Four equal weights trim our school ROV until it just floats. No two kits come out alike, so each vehicle is weighed in water first and its weights are then made to suit: normally 59 g each, at most 65 g.

A weight slides into a plastic tube of 16 mm bore and 74 mm length. Hot melt then closes the tube and keeps it dry; leave at least 10 mm for that at each end. In one of the four tubes a round cable of 4.2 mm comes in on the axis and has to get past the weight, and in another a single wire does. Their insulation must survive being drawn past.

Pupils handle these, so nothing toxic. 600 a year.

Adjustment by length alone is the simplest for the workshop, so the weight is a plain section cut off with a saw. Thick-walled mild steel tube, 15 mm outside and 5 mm bore, drops into the 16 mm housing and lets the 4.2 mm cable through. All four are bored, so any slug fits any tube.

The section is π/4 × (15² − 5²) = 157 mm², or 1.23 g per millimetre. The normal 59 g is 48 mm long, which leaves 13 mm for each seal. The heaviest, 65 g, is 53 mm and leaves 10.5 mm. Lead would be shorter, but steel already fits and is safe to handle.

The sawn slugs are tumbled to take the burrs off, because a sharp edge at the bore would cut the wires. There is no plating: the slug stays dry as long as the seals hold, and would rust if one leaked.

CAD program (CadQuery, mm):

```python
"""Ballast slug."""

import cadquery as cq

SLUG_D, SLUG_BORE, SLUG_L = 15, 5, 48  # the bore lets the 4.2 mm cable or the single wire past

result = cq.Workplane("XY").circle(SLUG_D / 2).circle(SLUG_BORE / 2).extrude(SLUG_L)
```
